A tile cutter's carriage runs on one rail, held at its ends by two posts. Snapping a tile pulls the rail upward.

Datum: the rail's centre line.

- Posts: flat seats 12 mm below the centre line, in channels 22.2 mm wide; M6 x 40 bolts from above, 1,038 mm apart.
- Two rollers run on top, 12 mm above the centre line, 4 to 9 mm either side.
- Rollers up to 6 mm wide pull up from below at 45°, centred 8.25 mm to each side and 5.25 mm above the centre line.
- Side rollers, 5 mm wide, bear 11 mm from the middle, centred 10 mm below the centre line.
- Load: 1,150 N upward anywhere along it; 1,600 N now and then, without permanent set.
- Mass: under 4 kg. Damp and grit.
- Steel comes only as stock bar, tube and sheet.
- 20,000 a year.

The rollers fix the outside at 22 x 24 mm and ask for 45° tracks under a head. A waist 11 mm wide gives each slope 7.8 mm of length, enough for a 6 mm roller. The metal stays at top and bottom, where it resists bending.

The section modulus is 2,000 mm³. At mid-span, 1,600 N gives 1,600 x 1,038 / 4 / 2,000 = 208 MPa. C45 yields above 300 MPa, so the rail springs back. It weighs 3.5 kg.

With no drawn section to be had, I start from stress-relieved 25 mm square bright bar, as 22 x 24 mm is no stock size, and cut the outside and the grooves on a milling machine; bar with locked-in stress would bow as the grooves open. The two grooves are alike, so one program cuts both.

The rail is 1,076 mm long, 19 mm past each bolt. Its 6.6 mm holes sit at the supports, where the bending is least. Black phosphate and oil hold off rust without building up on the tracks.

The part in OpenSCAD (millimetres):

```openscad
// Rail.

$fn = 96;

LENGTH = 1012;
RAIL_W = 22;
RAIL_H = 24;
RAIL_FLANGE = 4;
RAIL_WAIST = 11;
RAIL_L = 1076;
RAIL_BOLT_X = -13;
RAIL_HOLE = 6.6;

RAIL_SLOPE = (RAIL_W - RAIL_WAIST) / 2;
RAIL_HALF = [
    [RAIL_W / 2, RAIL_H / 2],
    [RAIL_W / 2, RAIL_H / 2 - RAIL_FLANGE],
    [RAIL_WAIST / 2, RAIL_H / 2 - RAIL_FLANGE - RAIL_SLOPE]
];
RAIL_SIDE = concat(RAIL_HALF, [for (p = reversed(RAIL_HALF)) [p[0], -p[1]]]);
RAIL_SECTION = concat(RAIL_SIDE, [for (p = reversed(RAIL_SIDE)) [-p[0], p[1]]]);
RAIL_SPAN = LENGTH - 2 * RAIL_BOLT_X;

eps = 0.01;

function reversed(v) = [for (i = [len(v) - 1 : -1 : 0]) v[i]];

difference() {
    rotate([90, 0, 90])
        linear_extrude(height = RAIL_L, center = true)
            polygon(RAIL_SECTION);

    for (x = [-RAIL_SPAN / 2, RAIL_SPAN / 2])
        translate([x, 0, 0])
            cylinder(d = RAIL_HOLE, h = RAIL_H + 2 * eps, center = true);
}
```
